On top of eight battery cells lies an insulating plate that locates aluminium bars for laser welding, carries a circuit board and lets air and vent gas rise; 48,000 a year. From the middle of the module's front edge (x right, y back, z up from the cells' tops), cells every 48 mm from y 40 to 376 have 30 × 12 mm vents at x 0 and 20 mm square poles, 2.5 mm high, at x ±62; bars on the poles have 5.3 mm holes at x ±92 and join cells on the right across y 112, 208 and 304, on the left across the other gaps. A long bar passes at z 14 over x 60 to 100, the board lies at z 4.9 with screws at (−57, 8) and (−22, 408), and M5 screws pass at x 0, y 9 and 407, through wells of the lid up to 14.2 mm wide, into aluminium end plates that lie under the plate at y 2 to 14 and 402 to 414, the front screw needing 14 mm creepage from a bar edge at x 10.

The bars must touch the poles and nothing else when they are welded. The plate is therefore 1.8 mm thick, and the 2.5 mm poles stand 0.7 mm proud of it. Its windows keep the plastic at least 9 mm from each pole. PBT with 30% glass stands the heat near the welds, and its V0 grade does not feed a fire. One moulding holds all the locating features.

Pegs of 5 mm beside every cell enter the bars' holes. Three posts, 12.2 mm high, carry the long bar at y 64, 160 and 256, where the right side has no bridge. Low ribs and two screw bosses carry the board.

Openings of 34 × 16 mm lie over the cells' vents, and 4 mm slots over the gaps let air through. The middle is thickened to 2.5 mm, to lead the melt along the plate. The slots across it are 44 mm long, which leaves two lanes 10 mm wide at each gap; 60 mm slots would pass more air, but leave only 2 mm of the 64 mm band at each side.

The bare bar is only about 5 mm from the front screw's head. A collar 9 mm high round the screw forces leakage up and over, a path of over 14 mm. But the screw is joined to the front end plate, and through the aluminium straps round the cells to the rear one. From the bars down through the nearest window and under the carrier it is only 0.7 + 1.8 + 7 = 9.5 mm to the front plate, 4.5 mm short, and about 4.7 + 7 = 11.7 mm to the rear one, where the bars end 4 mm before the window's edge. The end plates' designer is therefore asked for a cap on each plate, formed from 0.4 mm polycarbonate film and reaching 6 mm down all round, for 15.5 mm at the front; left open at the end plate's two ends, x ±88, it would give only about 12 mm. There it pushes the films on the cells' sides out by 0.4 mm, above the straps, where they are free to bend. Each cap has holes for its M5 screw and for the board's screw at that end, whose point reaches 3 mm down into a hollow of the end plate. The end plates are to be cut 0.4 mm shorter to make room, so that the carrier lies flat on cells and caps. Until the caps are on, the need for 14 mm is not met.

The part in build123d (millimetres):

```python
"""Bar carrier. Lies on the cells, clear under the bars; it locates them by its pegs and carries the board, and is open over each gap. Origin: its underside."""

from build123d import *

CLEAR = {3: 3.4, 4: 4.5, 5: 5.5, 6: 6.6, 8: 9, 10: 11, 12: 14}  # clearance holes
DRAFT, ROOT_R = 1, 0.8  # of mouldings: walls, ribs and bosses
CELL_T = 45
CELL_H = 125
CELLS = 8
CELL_Z = 7
POLE_X = 62
POLE_H = 2.5
CELL_VENT = (30, 12)
SPACER_T = 3
PAD_GAP = 3.5
END_T = 12
END_FRONT = 2
END_PORT_IN = 7
CELL_PITCH = CELL_T + SPACER_T
CELL_TOP = CELL_Z + CELL_H
CELLS_Y = [END_FRONT + END_T + PAD_GAP + CELL_T / 2 + i * CELL_PITCH for i in range(CELLS)]
GAPS_Y = [y + CELL_PITCH / 2 for y in CELLS_Y[:-1]]
STACK_Y = (CELLS_Y[0] + CELLS_Y[-1]) / 2
STACK_L = 2 * (STACK_Y - END_FRONT)
ENDS_Y = [STACK_Y + s * (STACK_L / 2 - END_PORT_IN) for s in (-1, 1)]
RIB_T = 2
COLLAR_D, COLLAR_WALL, COLLAR_H = 15, 1.6, 9  # round the lid's well for the front screw: the creepage from the minus bar over the collar is over 14; under the carrier it is only 9.5, until a film cap on each end plate makes it 15.5
FASCIA_D = 14
CELL_BAR_T = 3
END_BAR_T = 5
END_BAR_R = 6.5
BAR_PEG_X = 92
BAR_PEG_D = 5
WELD_WINDOW = (44, 38)
AIR_SLOT, AIR_SLOT_L = 4, 44  # in the carrier, over the gaps between the cells
CARRIER_W, NOSE_BOSS_D, NOSE_PILOT, BOARD_REST_X, BAR_POST = 202, 6.5, 2.3, 26, (12, 2)
CARRIER_T = 1.8  # the poles stand 0.7 proud, so that the bars lie on them alone
CARRIER_TOP = CELL_TOP + CARRIER_T
CELL_BAR_Z = CELL_TOP + POLE_H
RETURN_Z = 146
BEND_END_Y = END_BAR_R + 0.5 - FASCIA_D
PCB_T = 1.6
SPINE_W = 64
BOARD_SCREWS = [(-57, END_FRONT + END_T / 2), (-22, END_FRONT + STACK_L - END_T / 2)]  # their points end in hollows of the end plates
TAB_STEP = (END_BAR_T - CELL_BAR_T) / 2  # the board's top lies half way between those of bridges and end bars, so that one shape of metal tab can join the board to either
MODULE_BOARD_Z = CELL_BAR_Z + CELL_BAR_T + TAB_STEP - PCB_T
BRIDGES = [(1 if i % 2 else -1, y) for i, y in enumerate(GAPS_Y)]  # side, y


def level(z):
    """Sketch in x, y; a positive amount goes up."""
    return Plane.XY.offset(z)


def both(a):
    return (-a, a)


def grid(us, vs):
    return [(u, v) for u in us for v in vs]


def circles(plane, points, d):
    with BuildSketch(plane) as sketch, Locations(*points):
        Circle(d / 2)
    return sketch.sketch


def slots(plane, points, length, width, turn=0):
    with BuildSketch(plane) as sketch, Locations(*points):
        SlotOverall(length, width, turn)
    return sketch.sketch


def rectangles(plane, points, w, h, r=0):
    with BuildSketch(plane) as sketch, Locations(*points):
        RectangleRounded(w, h, r) if r else Rectangle(w, h)
    return sketch.sketch


def span(plane, u0, u1, v0, v1, r=0):
    return rectangles(plane, [((u0 + u1) / 2, (v0 + v1) / 2)], abs(u1 - u0), abs(v1 - v0), r)


def edges_at(piece, axis, place):
    """The edges of a piece in the making that lie in one plane across an axis."""
    return piece.edges().filter_by_position(axis, place - 0.01, place + 0.01)


CUT = Mode.SUBTRACT

top, front_screw, rest = level(CARRIER_T), grid([0], ENDS_Y[:1]), MODULE_BOARD_Z - CARRIER_TOP
bridged, unbridged = ([(hand * s * POLE_X, y) for s, y in BRIDGES] for hand in (1, -1))
with BuildPart() as p:
    extrude(span(level(0), *both(CARRIER_W / 2), BEND_END_Y, STACK_Y + STACK_L / 2, 2), CARRIER_T)
    rim = edges_at(p, Axis.Z, CARRIER_T)
    extrude(rectangles(top, grid([BAR_PEG_X], GAPS_Y[:-1:2]), *BAR_POST), RETURN_Z - CARRIER_TOP, taper=DRAFT)  # carry the plus bar's long run
    extrude(circles(top, BOARD_SCREWS, NOSE_BOSS_D), rest, taper=DRAFT)
    extrude(rectangles(top, grid(both(BOARD_REST_X), CELLS_Y[1:]), RIB_T, BAR_POST[0]), rest, taper=DRAFT)
    extrude(circles(top, front_screw, COLLAR_D + 2 * COLLAR_WALL), COLLAR_H, taper=DRAFT)
    extrude(circles(top, front_screw, COLLAR_D), COLLAR_H, taper=-DRAFT, mode=CUT)
    fillet(edges_at(p, Axis.Z, CARRIER_T) - rim, ROOT_R - 0.2)
    extrude(span(top, *both(SPINE_W / 2), CELLS_Y[0], CELLS_Y[-1], 2), POLE_H - CARRIER_T)  # thicker under the board, to lead the melt along; the slots cut below leave two lanes of it, 10 wide, at each gap
    extrude(circles(top, grid(both(BAR_PEG_X), CELLS_Y), BAR_PEG_D), CELL_BAR_T)
    extrude(circles(top, grid(both(BAR_PEG_X), CELLS_Y), NOSE_PILOT), CELL_BAR_T, mode=CUT)
    extrude(circles(level(0), BOARD_SCREWS, NOSE_PILOT), CARRIER_T + rest, mode=CUT)
    extrude(rectangles(level(0), bridged, WELD_WINDOW[0], WELD_WINDOW[1] + CELL_PITCH, 3), CARRIER_T, mode=CUT)
    extrude(rectangles(level(0), grid([POLE_X], [CELLS_Y[0], CELLS_Y[-1]]), *WELD_WINDOW, 3), CARRIER_T, mode=CUT)
    extrude(rectangles(level(0), grid([0], CELLS_Y), CELL_VENT[0] + 4, CELL_VENT[1] + 4, 3), POLE_H, mode=CUT)
    extrude(slots(level(0), unbridged, WELD_WINDOW[0], AIR_SLOT), CARRIER_T, mode=CUT)
    extrude(slots(level(0), grid([0], GAPS_Y), AIR_SLOT_L, AIR_SLOT), POLE_H, mode=CUT)
    extrude(circles(level(0), grid([0], ENDS_Y), CLEAR[5]), CARRIER_T, mode=CUT)

result = p.part
```
